Flight electronics sit on this upper front plate of a spraying drone, which also closes the frame over two arm stubs and two side beams. Measured in mm from the craft's centre (x right, y forward, z up from the plate's underside), the stubs end at (±280,355), aimed 36° forward from sideways, with M4 pairs 26 apart, 140 and 205 inboard; the beams take M4 at x ±129 and ±155, y 148 and 164; a 96×80 board below, centred at (0,188), is wired from above, its cables leaving sideways and tied near (±104,193); cables also rise through 20 mm grommets at (62,257) and (−72,256); camera screws below at (±28,345) need a key from above; and the tank's 20 mm buffers press on it at x ±70, y 133, z 19. A cover leaves 324 mm of width at the tank end and room to y 376; at peak thrust each arm brings 90 N m, shared with a floor 42 mm lower, and 400 plates are needed yearly.

An arm that lifts squeezes the upper plate: 90 N m over 42 mm is 2.1 kN per stub. Thin sheet carries that if it can't buckle, so I take 2 mm 5052-H32, laser-cut, bent and anodised.

The board needs a large opening. A window of 180 × 80 mm, with 15 mm corners, uncovers its full length and leaves room for cables to leave at the sides. That leaves a strip only 11 mm wide toward the tank. I turn the edge up there into a flange 314 mm wide, with a 26 mm leaf, which stiffens the strip. Its face toward the tank lies at y 133, so the tank's buffers bear on it too.

Sixteen 4.5 mm holes take the frame's bolts. Two 8 mm holes let a key through to the camera screws, and two pairs of 5 mm holes take cable ties. The outline stays inside the cover, 322 mm wide at the tank end and ending at y 372.

The model, in CadQuery:

```python
"""Front deck."""

import math
import cadquery as cq

CLEAR = {3: 3.4, 4: 4.5, 5: 5.5}
SHEET, BEND_R = 2, 2
BEAM_X = 142
BOLT_OFFSET, BEAM_BOLT_Y = 13, 164
STUB_END = (280, 355)
STUB_ANGLE = 36
STUB_BOLTS = (-205, -140)
DECK_FLANGES = (137, 314, 26)  # y, width, height; they keep the deck from buckling
FRONT_DECK = [(161, DECK_FLANGES[0], 2), (161, 170, 30), (212, 249, 10), (101, 372, 16)]
WINDOWS = (188, 180, 80)  # y, width, length
DECK_PORTS = [(62, 257), (-72, 256)]
DECK_TIES = (104, 193)
TIE_HOLE = 5
TIE_PITCH = 12
SKID_Y = -47
LEG_SPAN = 176
SPIGOT_PITCH = 38
CAMERA_Y = 345
CAMERA_SCREWS = 56
KEY_HOLE = 8  # in the deck over each camera screw
GROMMET = 20  # hole in the panel
SIDES = (1, -1)


def sin(angle):
    return math.sin(math.radians(angle))


def cos(angle):
    return math.cos(math.radians(angle))


def both_sides(half):
    """A right half outline and its mirror image."""
    return [*half, *((-p[0], *p[1:]) for p in reversed(half) if p[0])]


def leg_screws():
    """The pair of screws in each leg spigot toward the frame's end."""
    y = SKID_Y + LEG_SPAN + SPIGOT_PITCH / 2
    return [(side * BEAM_X + s * BOLT_OFFSET, y) for side in SIDES for s in SIDES]


def frame_bolts():
    stubs = [
        (
            side * (STUB_END[0] + x * cos(STUB_ANGLE) - s * BOLT_OFFSET * sin(STUB_ANGLE)),
            STUB_END[1] + x * sin(STUB_ANGLE) + s * BOLT_OFFSET * cos(STUB_ANGLE),
        )
        for side in SIDES
        for x in STUB_BOLTS
        for s in SIDES
    ]
    return stubs + [(side * BEAM_X + s * BOLT_OFFSET, BEAM_BOLT_Y) for side in SIDES for s in SIDES]


def deck_blank():
    corners = both_sides(FRONT_DECK)
    deck = cq.Workplane("XY").polyline([(x, y) for x, y, r in corners]).close().extrude(SHEET)
    for x, y, r in corners:
        deck = deck.edges("|Z").edges(cq.selectors.NearestToPointSelector((x, y, SHEET / 2))).fillet(r)

    y, width, length = WINDOWS
    window = cq.Workplane("XY").center(0, y).rect(width, length).extrude(SHEET).edges("|Z").fillet(15)
    deck = deck.cut(window)

    ties = [(sx * DECK_TIES[0], DECK_TIES[1] + sy * TIE_PITCH / 2) for sx in SIDES for sy in SIDES]
    for points, d in [
        (frame_bolts() + leg_screws(), CLEAR[4]),
        (DECK_PORTS, GROMMET),
        ([(s * CAMERA_SCREWS / 2, CAMERA_Y) for s in SIDES], KEY_HOLE),
        (ties, TIE_HOLE),
    ]:
        deck = deck.cut(cq.Workplane("XY").pushPoints(points).circle(d / 2).extrude(SHEET))
    return deck


def flange(y, width, height):
    """The bend and the upright leaf along the deck's edge at y."""
    outer = SHEET + BEND_R
    return (
        cq.Workplane("YZ")
        .moveTo(y, 0)
        .threePointArc((y - outer * sin(45), outer - outer * cos(45)), (y - outer, outer))
        .lineTo(y - outer, outer + height)
        .lineTo(y - BEND_R, outer + height)
        .lineTo(y - BEND_R, outer)
        .threePointArc((y - BEND_R * sin(45), outer - BEND_R * cos(45)), (y, SHEET))
        .close()
        .extrude(width / 2, both=True)
        .edges("|Y and (<X or >X)")
        .edges(">Z")
        .fillet(3)
    )


result = deck_blank().union(flange(*DECK_FLANGES))
```
